- Ring-shaped housing round a prosthetic wrist, between the forearm's round end (52 mm) and a rubber boot that covers the tilting joint.
- Datum: the rear face of the metal wrist base's disc; X to the hand, Y to the little finger, Z to the back.
- Wrist base: 50 mm disc up to X = 8, with M3 threads at (Y, Z) = (18.5, -9) and (-18.5, 9).
- A lock plate slides 3.3 mm along Z on that disc and reaches X = 10.03.
- It carries two push buttons: at the back, X = 2.2 to 11.2, Y = -12 to 7; on the palm's side, X = 5.5 to 11.2, Y = ±6.5.
- Two screws keep the plate on the disc; their 8 mm heads lie at (8.8, -15.2) and (-8.8, -15.2) and reach X = 11.65.
- Lugs and a rocker pass forward within Y = ±10.6. Two 6 mm springs pass at (18.5, 9) and (-18.5, -9).
- A 5 mm pin along Y, at X = 16 and Z = 0, joins lugs and rocker. It goes in from the side when the cuff is already on.
- The boot starts at X = 12.5, about 59 x 57 mm outside and 2 mm thick. At the back it is sunk 5 mm deep from X = 14.3 to 28 and Y = -21 to 25, and the rear wall of this hollow stands against the cuff. It must seal and stay on.

The cuff has a changing outline, two button openings and a lid full of holes, and only 60 are needed a year. Sintered PA12 makes all of that in one piece.

Inside is a 50.6 mm bore over the base's disc, closed by a lid from X = 10.3 to 12.5. The lid stays 0.27 mm clear of the sliding lock plate. Two 7 mm posts reach through to the disc, and sunk M3 screws clamp the cuff there, so the plate is never pinched.

The buttons run in openings with 0.3 mm of gap all round. These gaps aren't sealed, nor is the 0.3 mm gap round the disc, which is open at the rear edge: water that enters there can pass the lid's holes into the boot, so the wearer must be told to keep the wrist out of water. The outside swells from the forearm's round end to the boot's outline. At the rear edge this outline alone would leave 0.5 mm of wall on the thumb's side, toward the palm. The disc backs it up, but sintered PA12 needs about 0.8 mm. So a round band of 52.6 mm is added to the outside from X = 0.3 to 5, which brings the wall to 1 mm.

In front, a thin rim stands 2 mm inside the outline, so the boot lies flush. A 0.6 mm barb at its end keeps the bonded boot from peeling off. Across the back, where the boot is sunk, rim and barb are missing for over 40 mm: there only the glue on the lid's face holds the boot, and that bond has still to be tried at full tilt.

The two spring holes are 7 mm, which leaves 0.5 mm of room round the springs. The one at (-18.5, -9) cuts into the rim and leaves it 0.8 mm thick; an 8 mm hole would leave only 0.3 mm.

The model, in build123d:

```python
"""Cuff."""

import functools
import math
from build123d import *

BASE_D = 50
BASE_FACE = 8
WRIST_X = 16
WRIST_PIN = 5
LATCH_T = 2
LATCH_SCREWS = [(8.8, -15.2), (-8.8, -15.2)]
CENTRE_SPRINGS, CUFF_SCREWS = [(18.5, 9), (-18.5, -9)], [(18.5, -9), (-18.5, 9)]
BUTTON_X = (2.2, 11.2)
BUTTON_Y = (-12, 7)
RELOCK_X = (5.5, 11.2)
RELOCK_Y = (-6.5, 6.5)
CUFF_END = 12.5
SHELL_SEAM = 3
HAND_ROWS = [(0.3, -26.5, 28, -27, 27, 2), (5, -27, 31.5, -28.3, 28.3, 2.05), (12, -27, 32, -28.5, 28.5, 2.15), (21, -27.5, 31, -27, 27.5, 2.4), (30, -30.5, 34, -26, 26, 2.7), (40, -36, 38.8, -25.5, 24.3, 3.15),
             (52, -39.6, 40.2, -25, 24, 3.3), (64, -39.6, 40.5, -24, 24, 3.5), (74, -38.7, 40.7, -22.5, 23.8, 3.6), (86, -38, 40.7, -15.5, 22.5, 3.8), (98, -37.5, 40.5, -13.5, 21, 3.8)]
WINDOW_X = (14.3, 28)
WINDOW_Y = (-21, 25)
FAR = 150


def polar(r, angle, at=(0, 0)):
    return at[0] + r * math.cos(math.radians(angle)), at[1] + r * math.sin(math.radians(angle))


def facing(at, way):
    """A place whose Z points along way."""
    return Plane(at, z_dir=way).location


def rod(d, a, b):
    return Solid.make_cylinder(d / 2, (Vector(b) - Vector(a)).length, Plane(a, z_dir=Vector(b) - Vector(a)))


def slab(xs, ys, zs):
    return Solid.make_box(*(abs(b - a) for a, b in (xs, ys, zs)), Plane((min(xs), min(ys), min(zs))))


def across(x0, x1):
    return slab((x0, x1), (-FAR, FAR), (-FAR, FAR))


def outline(*corners):
    """A flat face through corners (u, v) or (u, v, radius)."""
    face = Face(Wire.make_polygon([c[:2] for c in corners]))
    for u, v, *radius in corners:
        if radius and radius[0]:
            face = face.fillet_2d(radius[0], [min(face.vertices(), key=lambda p: math.hypot(p.X - u, p.Y - v))])
    return face if face.normal_at().Z > 0 else -face


def oblong(us, vs, r=0):
    return outline((us[0], vs[0], r), (us[1], vs[0], r), (us[1], vs[1], r), (us[0], vs[1], r))


def prism(face, axis, a, b):
    """The face drawn from a to b along an axis; its u, v are y, z along X; x, z along Y; x, y along Z."""
    plane = {"X": Plane.YZ.offset(a), "Y": Plane.XZ.offset(-a), "Z": Plane.XY.offset(a)}[axis]
    return Solid.extrude(plane * face, Vector(*((b - a) * (axis == k) for k in "XYZ")))


def cut(*solids):
    add(list(solids), mode=Mode.SUBTRACT)


def turned(axis, *corners):
    """Revolves corners (along, radius) about X or Z."""
    flat = outline(*corners)
    return Solid.revolve(flat, 360, Axis.X) if axis == "X" else Solid.revolve(Plane.ZX * flat, 360, Axis.Z)


CLEARANCE, COUNTERSINK = {3: 3.4, 4: 4.5}, {3: 6.9, 4: 9.2}  # for ISO 10642 heads


def sunk(d):
    """Clearance hole and countersink for a screw whose head's top lies on z = 0."""
    r, head = CLEARANCE[d] / 2, COUNTERSINK[d] / 2
    return turned("Z", (8, 0), (8, head), (0.1, head), (0.1 + r - head, r), (-8, r), (-8, 0))


def blend(rows, x):
    """The row at x, on curves that pass through the given rows and never overshoot them."""
    k = max([0, *(i for i, r in enumerate(rows[:-1]) if r[0] <= x)])
    rate = lambda i, j: (rows[i + 1][j] - rows[i][j]) / (rows[i + 1][0] - rows[i][0])

    def slope(i, j):
        p, q = rate(max(i - 1, 0), j), rate(min(i, len(rows) - 2), j)
        return 2 * p * q / (p + q) if p * q > 0 else 0

    a, b = rows[k], rows[k + 1]
    h = b[0] - a[0]
    t = min(max((x - a[0]) / h, 0), 1)
    return (x, *((1 + 2 * t) * (1 - t) ** 2 * a[j] + t * (1 - t) ** 2 * h * slope(k, j) + t * t * (3 - 2 * t) * b[j] + t * t * (t - 1) * h * slope(k + 1, j) for j in range(1, len(a))))


def row_at(rows, x, wall=0):
    row, before, after = (blend(rows, x + step) for step in (0, -4, 4))
    return (x, *(row[j] + wall * math.hypot(1, (after[j] - before[j]) / 8) * (1 if j % 2 else -1) for j in range(1, 5)), row[5])


def on_row(row, angle, middle=(None, None), shrink=(1, 1)):
    """The point of a section at an angle from +Y toward +Z; middle: y and z of its widest lines."""
    c, s = polar(1, angle)
    r = (abs(c) ** row[5] + abs(s) ** row[5]) ** (-1 / row[5])
    y, z = ((row[j] + row[j + 1]) / 2 if m is None else m for j, m in zip((1, 3), middle))
    return Vector(row[0], y + r * c * shrink[0] * abs(row[2 if c > 0 else 1] - y), z + r * s * shrink[1] * abs(row[4 if s > 0 else 3] - z))


def ring(point, count=32):
    """A closed curve through point(angle); it starts on the palm's side."""
    return Wire([Edge.make_spline([point((275 + 360 * k / count) % 360) for k in range(count)], periodic=True, parameters=list(range(count + 1)))])


DOME = (0, 14, 28, 42, 55, 66, 76, 83)


def body(rows, wall=0, start=0, end=0, barrel=False, span=None, middle=(None, None), step=6):
    """A smooth solid along X through rows, or the room a wall inside it. start, end: depth of a dome, or of a barrel about Y."""
    x0, x1 = span or (rows[0][0], rows[-1][0])
    a, b = x0 + start, x1 - end
    count = min(max(round((b - a) / step), 3), 24)
    stations = [(a - (start - wall) * math.sin(math.radians(t)), t) for t in DOME[:0:-1] if start]
    stations += [(a + (b - a) * k / count, 0) for k in range(count + 1)]
    stations += [(b + (end - wall) * math.sin(math.radians(t)), t) for t in DOME[1:] if end]
    size = lambda t: (1 - barrel * (t / 200) ** 2 if barrel else math.cos(math.radians(t)), math.cos(math.radians(t)))
    return Solid.make_loft([ring(lambda angle: on_row(row_at(rows, x, wall), angle, middle, size(t))) for x, t in stations])


@functools.cache
def hand_body(wall, x0, x1, step=6):
    return body(HAND_ROWS, wall, span=(x0, x1), middle=(None, SHELL_SEAM), step=step)


CUFF_LID = BASE_FACE + LATCH_T + 0.3


def boot_seat(stretch=0):
    """The cuff's barbed seat, on which the boot is bonded."""
    return hand_body(2 + stretch, CUFF_END - 1, CUFF_END + 1.8) + (hand_body(1.4 + stretch, CUFF_END + 0.9, CUFF_END + 1.8) - window(1.7))


def window(grow=0):
    return prism(oblong((WINDOW_X[0] - grow, WINDOW_X[1] + grow), (WINDOW_Y[0] - grow, WINDOW_Y[1] + grow), 5 + grow), "Z", 10, 40)


with BuildPart() as cuff:
    add(hand_body(0, HAND_ROWS[0][0], CUFF_END))
    add(rod(BASE_D + 2.6, (HAND_ROWS[0][0], 0, 0), (5, 0, 0)))  # a round band that keeps 1 mm of wall at the rear edge
    add(boot_seat() - hand_body(3.4, CUFF_END - 2, CUFF_END + 3))
    cut(rod(BASE_D + 0.6, (-1, 0, 0), (CUFF_LID, 0, 0)) - [rod(7, (BASE_FACE, *at), (CUFF_END, *at)) for at in CUFF_SCREWS])
    cut(prism(oblong((-11.2, 11.2), (-22, 14), 2), "X", 0, 20), rod(WRIST_PIN + 1, (WRIST_X, -50, 0), (WRIST_X, 50, 0)), window(1.7) - across(0, CUFF_END))
    cut(prism(oblong((BUTTON_X[0] - 0.3, BUTTON_X[1] + 0.3), (BUTTON_Y[0] - 0.3, BUTTON_Y[1] + 0.3), 3.9), "Z", 15, 40))
    cut(prism(oblong((RELOCK_X[0] - 0.3, RELOCK_X[1] + 0.3), (RELOCK_Y[0] - 0.3, RELOCK_Y[1] + 0.3), 2.3), "Z", -40, -15))
    cut(*(rod(8.8, (0, *at), (CUFF_END, *at)) for at in LATCH_SCREWS))
    cut(*(rod(7, (0, *at), (20, *at)) for at in CENTRE_SPRINGS), *(facing((CUFF_END - 0.1, *at), (1, 0, 0)) * sunk(3) for at in CUFF_SCREWS))

result = cuff.part
```
